This plate closes the back of a tracked robot's welded steel hull and carries the operator's controls. Heights are from the floor, widths from the centre line.

- Hull sides: outer faces at ±256.35, 6.35 thick, each with a 40 mm tab centred at height 270. Floor underside at 98; top plate's upper face at 350.
- Two side tubes, 38.1 outside and 32.1 inside, end on it at ±380, height 320.
- Tow lugs at ±265, height 322: 3 kN each, straight back. The robot, 330 kg, is also slung by these two and the front pair; the shackle pins sit 22 mm behind the plate.
- Tracks run behind the hull from ±305 outward, up to height 190. Fenders curve round the tubes at 30 mm radius, then slope inward 18° going down.
- Controls: three 22 mm units, one 16 mm button, two M12 breakers, an isolator (58 mm neck, 72 mm flange, M5 screws 55 square).
- A fuse holder, 98 × 30, comes out on a door 150 × 84 with M5 screws 132 × 66.
- Hosed down; 30 a year.

One flat plate can close the hull, hold the tubes and be the switch panel, so I laser-cut it from 4.76 mm S235 and weld it in. Slots with 0.2 mm play take the side walls' tabs and set its place before welding.

Below, it is as wide as the hull. Above height 218 it spreads into two wings that clear the tracks by almost 30 mm and follow the fenders. A 30 mm hole at each tube leaves a 4 mm ledge and keeps the tube open. The tow lugs land about 2 mm outside the side walls, so the pull reaches the walls over a lever of only about 9 mm; the plate's bending there is still to be tested. So is its bending when the robot is slung: if only two of the four lugs take the weight, each pulls up with 1.6 kN, which puts about 35 Nm into the plate.

The main controls sit in one row at height 285, 75 mm apart, which leaves at least 23 mm between heads for a gloved hand. The breakers sit below them. The fuse opening is 112 × 48 with 8 mm corners: the holder passes, and the door has a rim to seal on. M5 threads are cut straight into the plate.

The part in CadQuery (millimetres):

```python
"""Rear plate."""

import cadquery as cq

T5 = 4.76
T6 = 6.35
EDGE_BREAK = 0.3  # on the cut edges of the panels that a hand meets
SIDES = (-1, 1)  # right, left


def both(*points):
    """The points and their twins across x = 0; the right side comes first."""
    return [(s * p[0], *p[1:]) for s in SIDES for p in points]


def grid(a, b, centre=(0, 0)):
    return [(centre[0] + i * a / 2, centre[1] + j * b / 2) for i in SIDES for j in SIDES]


HULL_X = 250
FLOOR_Z = 98
HULL_OUT = HULL_X + T6
TAB, TAB_PLAY = 40, 0.2  # the plates of the hull plug into each other before they are welded
REAR_TAB = 270
TUBE_X = 380
TUBE_Z = 320
RING_BORE = 30
STOP_AT, ISOLATOR_AT, BUTTON_AT, SOCKET_AT, RELEASE_AT = (-150, 285), (150, 285), (-75, 285), (75, 285), (0, 285)  # rear plate
BREAKERS_AT, ISOLATOR_SCREWS, ISOLATOR_D = [(130, 215), (85, 215)], grid(55, 55, ISOLATOR_AT), 59
DOOR_AT = (165, 160)
DOOR_OPENING = (112, 48)
DOOR_SCREWS = grid(132, 66, DOOR_AT)

# corners of the left half: x, z, radius
HALF = [
    (HULL_OUT, FLOOR_Z, 0),
    (HULL_OUT, 218, 10),
    (338, 218, 10),
    (345, 240, 6),
    (383, 240, 15),
    (TUBE_X + 40.5, TUBE_Z + 29.5, 29.5),
]
outline = [(x, z) for x, z, r in HALF] + [(-x, z) for x, z, r in reversed(HALF)]

# the blank, from y = 0 to T5
part = cq.Workplane("XZ").polyline(outline).close().extrude(-T5)
for x, z, r in both(*HALF):
    if r:
        part = part.edges(cq.selectors.NearestToPointSelector((x, T5 / 2, z))).fillet(r)

door = (
    cq.Workplane("XZ")
    .center(*DOOR_AT)
    .rect(*DOOR_OPENING)
    .extrude(-T5)
    .edges("|Y")
    .fillet(8)
)

part = (
    part.pushPoints(both((TUBE_X, TUBE_Z)))
    .hole(RING_BORE)
    .pushPoints(both((HULL_X + T6 / 2, REAR_TAB)))
    .rect(T6 + 2 * TAB_PLAY, TAB + 2 * TAB_PLAY)
    .cutBlind(-T5)
    .pushPoints([STOP_AT, SOCKET_AT, RELEASE_AT])
    .hole(22.4)
    .pushPoints([ISOLATOR_AT])
    .hole(ISOLATOR_D)
    .pushPoints(BREAKERS_AT)
    .hole(12.4)
    .pushPoints([BUTTON_AT])
    .hole(16.4)
    .cut(door)
)

# the long edges of both faces are broken; the short ends of the tab slots stay sharp
part = part.faces("|Y").edges().filter(lambda e: e.Length() > 15).chamfer(EDGE_BREAK)

part = part.pushPoints(ISOLATOR_SCREWS + DOOR_SCREWS).hole(5)

result = part
```
